An operator steers a lifting tool by an aluminium sleeve that floats round a 26 mm handlebar, and the sleeve's upper end must be tied to a thin spring leaf which keeps it centred; 40 tools a year need one such end piece. From the sleeve's end face, the sleeve is bored 31 mm for 19 mm down, a 3 mm plate with a 31.3 mm hole lies on the face, and the 0.3 mm leaf lies 8 mm above it, held by two M3 screws 16 mm to one side of the axis and 16 mm apart. Steering brings up to 200 N across the axis; in normal use nothing may touch the bar, but at overload the piece should meet it after 1 mm, and the housing around it is 48 mm wide inside.

This is a flanged ring, turned from 6061 bar: light, because the load cell carries the sleeve's dead weight, and anodised like its neighbours.

The 28 mm bore leaves 1 mm round the bar, which is the overload stop. The spigot, 30.94 mm across and 18 mm long, passes the plate and enters the sleeve by 15 mm. That leaves a wall of only 1.5 mm, too thin for screws or a press fit, so it is bonded. The 0.06 mm of clearance suits retaining compound. The 200 N acts across the axis at the leaf, 15.5 mm above the middle of the bond: on the spigot's profile of 31 by 15 mm the push makes 0.4 MPa and the tilt 2.7 MPa, about 3 MPa at the edge, against the 10 MPa or so that such a compound holds even on aluminium.

The flange fills the 5 mm between plate and leaf. At 44 mm across it stays 2 mm clear of the housing and leaves metal outside the screws, which sit at 17.9 mm radius. There the M3 holes run right through the flange and miss the spigot by about 1 mm, so the thread uses the full 5 mm.

CAD program (OpenSCAD, mm):

```openscad
// Sleeve bush: z = 0 is the flange's underside, which lies on the plate, 3 mm above the sleeve's end face; z points up to the leaf.

$fn = 96;
eps = 0.01;

TUBE = 26;
SLEEVE_SEAT = 31;
SLEEVE_FLANGE = 44;
SLEEVE_FLANGE_T = 5;
SLEEVE_SPIGOT = 18;
SLEEVE_PLAY = 1;  // the sleeve's ends touch the bar only under overload
SLEEVE_OUTSIDE = SLEEVE_SEAT - 0.06;  // bonded with retaining compound
SLEEVE_INSIDE = TUBE + 2 * SLEEVE_PLAY;
OUTER_EDGE = 0.5;
INNER_EDGE = 0.4;

LEAF_TIP = [for (s = [-1, 1]) [-16, s * 8]];
TAP = 3;
TAP_DEPTH = 6.2;

// Half the section of the turned piece about Z.
module half_section() {
    polygon([
        // outside, upwards
        [SLEEVE_OUTSIDE / 2 - OUTER_EDGE, -SLEEVE_SPIGOT],
        [SLEEVE_OUTSIDE / 2, -SLEEVE_SPIGOT + OUTER_EDGE],
        [SLEEVE_OUTSIDE / 2, 0],
        [SLEEVE_FLANGE / 2 - OUTER_EDGE, 0],
        [SLEEVE_FLANGE / 2, OUTER_EDGE],
        [SLEEVE_FLANGE / 2, SLEEVE_FLANGE_T - OUTER_EDGE],
        [SLEEVE_FLANGE / 2 - OUTER_EDGE, SLEEVE_FLANGE_T],
        // inside, downwards
        [SLEEVE_INSIDE / 2 + INNER_EDGE, SLEEVE_FLANGE_T],
        [SLEEVE_INSIDE / 2, SLEEVE_FLANGE_T - INNER_EDGE],
        [SLEEVE_INSIDE / 2, -SLEEVE_SPIGOT + INNER_EDGE],
        [SLEEVE_INSIDE / 2 + INNER_EDGE, -SLEEVE_SPIGOT]
    ]);
}

difference() {
    rotate_extrude() half_section();

    // tapped holes for the leaf, through the flange
    for (p = LEAF_TIP)
        translate([p[0], p[1], SLEEVE_FLANGE_T - TAP_DEPTH])
            cylinder(d = TAP, h = TAP_DEPTH + eps);
}
```
